An underwater vehicle's electronics sit in a horizontal pressure bottle of 4.3 kg, carried at two places above a deck. The part wanted is the lower support at each place.

Interfaces, measured from the bottle's axis:
- Bottle 130 mm in diameter, hard-anodised; its surface must not be scratched.
- Deck top 72 below the axis; M6 screws come up through it at 50 to each side and reach 13 into the part.
- An upper clamp half closes over the bottle with M5 screws at 79 to each side; they reach 16 below the axis's level.
- Screw heads on the bottle's underside leave 18 free along the axis on one side of the support's middle, and more on the other.
- A cross bar of the frame runs parallel to the bottle on one side: its near face is 80 from the axis, and it lies from 34 to 58 below the axis's level.
- Hoisting snatch: 85 N on each support.
- The bottle is taken out for service, so the upper screws are undone often.
- Sea water; 60 a year.

Acetal suits this job: it doesn't scratch the anodised bottle, hardly swells in water and takes a tapped thread. The outline is the same through the whole thickness, so it is routed from 25 mm plate and then drilled in a jig. That thickness leaves more than 5 to the nearest screw head.

The seat is a half round of 130. It leaves 7 under the bottle, and the top spans 174 to carry the M5 screws at 79. Below, the block narrows to 124, which leaves 9 outside each M6 screw. Its sloping flank passes the upper edge of the cross bar with 2 to spare.

The M5 threads are 17 deep for screws that reach 16, so that they keep a long hold through repeated service. The M6 threads are 15 deep for 13. With 85 N per support, neither works hard.

The upper faces stop 0.5 below the bottle's axis. The clamp half therefore tightens on the bottle before the two blocks can meet.

CAD program (build123d, mm):

```python
"""Bottle saddle. Seat for the bottle along z, its foot toward +x."""

from build123d import *

PLATE = 12  # thickness of the deck
MIDDLE_Z = 214
SADDLE_GAP = 0.5
BOTTLE_AT = (0, -190, 298)
BOTTLE_D = 130
BOTTLE_SADDLE_W = 174
BOTTLE_SADDLE_T = 25
BOTTLE_BOLT = 79
BOTTLE_FOOT_BOLT = 50
PITCH = {2: 0.4, 3: 0.5, 4: 0.7, 5: 0.8, 6: 1, 8: 1.25, 10: 1}  # by thread size
DOWN = (Align.CENTER, Align.CENTER, Align.MAX)


def at(origin, z=(0, 0, 1), x=None):
    """A place by its origin and the way its z axis points."""
    return Plane(origin, x_dir=x, z_dir=z).location


def outline(*corners, plane=Plane.XY):
    """A closed sketch through corners (x, y) or (x, y, radius)."""
    with BuildSketch(plane) as sketch:
        with BuildLine():
            Polyline(*[c[:2] for c in corners], close=True)
        make_face()
        for x, y, radius in (c for c in corners if len(c) == 3):
            fillet(sketch.vertices().sort_by_distance((x, y, 0))[0], radius)
    return sketch.sketch


def drilled(d, depth):
    Cylinder(d / 2, depth, align=DOWN, mode=Mode.SUBTRACT)


def tapped(m, depth):
    """A blind thread, with its core hole two pitches deeper."""
    drilled(m, depth)
    drilled(round(m - PITCH[m], 2), depth + 2 * PITCH[m])


reach, w, waist = BOTTLE_AT[2] - MIDDLE_Z - PLATE, BOTTLE_SADDLE_W / 2, BOTTLE_FOOT_BOLT + 12
taper = 24 + w - waist
with BuildPart() as block:
    extrude(outline((SADDLE_GAP, -w), (24, -w, 10), (taper, -waist, 10), (reach, -waist), (reach, waist), (taper, waist, 10), (24, w, 10), (SADDLE_GAP, w)), BOTTLE_SADDLE_T / 2, both=True)
    Cylinder(BOTTLE_D / 2, BOTTLE_SADDLE_T, mode=Mode.SUBTRACT)
    with Locations(*[at((SADDLE_GAP, s * BOTTLE_BOLT, 0), (-1, 0, 0)) for s in (-1, 1)]):
        tapped(5, 17)
    with Locations(*[at((reach, s * BOTTLE_FOOT_BOLT, 0), (1, 0, 0)) for s in (-1, 1)]):
        tapped(6, 15)

result = block.part
```
